Some stepped bays in a relay housing hold no terminal. Each must be closed flush, so that neither dust nor a finger reaches the gaps in its floor. Datum: the bay's rear corner at floor level.
- The bay is 17.5 mm wide and 11.25 mm high.
- Its back wall is flat up to 8.15 mm, then stands 2.1 mm forward to the top.
- The floor is 1.1 mm thick. A slot across it, 1.6 mm wide and centred 17 mm forward, is open to the right until the housing's lid goes on.
- The piece enters from the right. Side walls 15.3 mm apart lie below the floor.
- It may reach 21 mm forward, where a cabinet plate begins.
- It must stay in when pulled forward or up, without screws or glue.
- Flame-retardant, -20 to 60 °C.
- 400,000 a year, two per relay.

The bay already offers two holds: the overhang at the back and the slot in the floor. The cap uses both. A notch at its upper rear edge goes under the overhang with 0.1 mm of play. A toe 1.2 mm thick drops through the slot and turns forward under the floor. Together they stop it lifting or coming forward, and the housing's lid stops it sliding out sideways.

It is a hollow shell in flame-retardant polycarbonate with walls of about 1.1 mm, injection moulded. The core leaves through the open rear, with 0.5° of draft, and shapes the underside behind the toe as well. The mould's front half draws forward out of the gap above the toe's tip, so no slide is needed.

The front is 20.5 mm from the back wall at the floor. It leans back 3.1 mm toward the top and is slightly crowned. Visible edges have 0.3 mm radii.

CAD program (build123d, mm):

```python
"""Blanking cap."""

from build123d import *

WIDTH, HEIGHT, WALL, DRAFT, PLAY, EDGE = 17.5, 90, 1.1, 0.5, 0.1, 0.3
SIDE, MID = WIDTH / 2, HEIGHT / 2
INNER = SIDE - WALL
NOSE = 45
NOSE_LO = MID - NOSE / 2
BAY_H = NOSE_LO / 2
NOTCH_L = 2.1
NOTCH_H = 3.1
RAKE = 3.1
FRONT_R = 42
BLANK_L = 20.5
TOE_Y, TOE_T, TOE_L, TOE_GAP = -17, 1.2, 1.2, 1.3


def span(u0, u1, v0, v1, mode=Mode.ADD):
    """A rectangle from edge to edge."""
    with Locations(((u0 + u1) / 2, (v0 + v1) / 2)):
        return Rectangle(abs(u1 - u0), abs(v1 - v0), mode=mode)


def outline(*points, mode=Mode.ADD):
    """A polygon where it is drawn, anticlockwise."""
    return Polygon(*points, align=None, mode=mode)


def drafted(sketch, amount, angle=DRAFT, mode=Mode.ADD):
    """Extrudes a sketch with its walls leaning inward, to leave the mould"""
    plane = sketch.workplanes[0] if amount > 0 else -sketch.workplanes[0]
    for prism in extrude(amount=amount, mode=Mode.PRIVATE).solids():
        add(prism.draft([f for f in prism.faces() if abs(f.normal_at().dot(plane.z_dir)) < 0.5], plane, angle), mode=mode)


def bay_block(length, inset=0):
    """The raked, crowned front that terminals and blanking caps share."""
    with BuildPart() as block:
        with BuildSketch(Plane.YZ):
            with BuildLine():
                front = RadiusArc((inset - length, 0), (inset + RAKE - length, BAY_H), FRONT_R)
                Polyline(front @ 1, (0, BAY_H), (0, 0), front @ 0)
            make_face()
        extrude(amount=WIDTH, both=True)
    return block.part


def notched(block):
    """Rounds a bay piece's edges, and cuts the notch that locks it under the bay's overhang."""
    with BuildPart() as piece:
        add(block)
        fillet([e for e in piece.edges() if e.center().Y < -1 and e.center().Z > 1], EDGE)
        with BuildSketch(Plane.YZ):
            under, ahead = BAY_H - NOTCH_H - PLAY, -NOTCH_L - PLAY
            outline((0, under), (0, BAY_H), (ahead - PLAY / 2, BAY_H), (ahead, under))
        extrude(amount=SIDE, both=True, mode=Mode.SUBTRACT)
    return piece.part


def cap_hollow():
    """Open to the rear, and below as far as the toe."""
    with BuildPart() as hollow:
        with BuildSketch(Plane.XZ) as plan:
            span(-INNER, INNER, WALL, BAY_H - WALL)
        drafted(plan, BLANK_L)
        add(bay_block(BLANK_L, WALL + PLAY), mode=Mode.INTERSECT)
        fillet([e for e in hollow.edges() if e.center().Y < -1 and e.center().Z > 2], EDGE)
        with BuildSketch(Plane.XZ) as plan:
            span(-INNER, INNER, -NOTCH_H, NOTCH_H)
        drafted(plan, -TOE_Y - TOE_T / 2)
    return hollow.part


with BuildPart() as block:
    with BuildSketch(Plane.XZ.offset(PLAY / 2)) as plan:
        span(-SIDE, SIDE, 0, BAY_H)
    drafted(plan, BLANK_L + 1)
    add(bay_block(BLANK_L), mode=Mode.INTERSECT)
with BuildPart() as cap:
    add(notched(block.part))
    with BuildSketch(Plane.YZ), Locations((TOE_Y, -TOE_GAP)):
        span(-TOE_T / 2, TOE_T / 2, 0, TOE_GAP + EDGE)
        span(-TOE_T / 2 - TOE_L, TOE_T / 2, -WALL, 0)
    extrude(amount=INNER - 0.15, both=True)
    add(cap_hollow(), mode=Mode.SUBTRACT)

result = cap.part
```
